On a driverless car carrier, each castor swivels in a bay between two upright steel ribs, 10 mm thick. An arch in each rib gives the wheels room: it is 140 mm wide and rises 84 mm from the pod's steel floor, with its upper corners rounded at 30 mm. The wheels swing up to 4 mm into the rib's thickness. Behind the rib lies a room with electrical gear, and this part has to close the arch from that side against the dust and grit that the wheels throw up. It carries no load. The carriers are built at 100 a year with eight arches each, so 800 are needed.

Nothing pushes on this part, and the wheels stop about 6 mm short of the rib's far face. A flat plate on that face therefore clears them, and no bulge has to be formed. I make it a plain rectangle of 160 × 94 mm in 3 mm S355, laser-cut with the other chassis sheet.

It stands on the floor and laps the rib by 10 mm at both sides and above the arch, which gives room for a weld and for sealant along the rest of the seam. Square corners cover the arch's rounded ones with more lap, so there is no need to follow the curve. The plate is the same either way round and can't be fitted wrongly. It is welded in before the chassis is painted, so the seam is coated too.

The model, in build123d:

```python
"""Arch cover."""

from build123d import *

BUMPER_Z, BUMPER_T = 60, 6
BUMPER_TOP = BUMPER_Z + BUMPER_T
SKIN = 3
ARCH_W = 140
ARCH_TOP = 150
ARCH_LAP = 10


def holes(d, points):
    with Locations(*points):
        Circle(d / 2, mode=Mode.SUBTRACT)


def pane(x0, y0, x1, y1, r=0, mode=Mode.ADD):
    with Locations(((x0 + x1) / 2, (y0 + y1) / 2)):
        if r:
            RectangleRounded(abs(x1 - x0), abs(y1 - y0), r, mode=mode)
        else:
            Rectangle(abs(x1 - x0), abs(y1 - y0), mode=mode)


length = ARCH_W + 2 * ARCH_LAP
width = ARCH_TOP + ARCH_LAP - BUMPER_TOP
t = SKIN
d = 0
points = ()
r = 0

with BuildPart() as plate:
    with BuildSketch():
        pane(-length / 2, -width / 2, length / 2, width / 2, r)
        if d:
            holes(d, points)
    extrude(amount=t)

result = plate.part
```
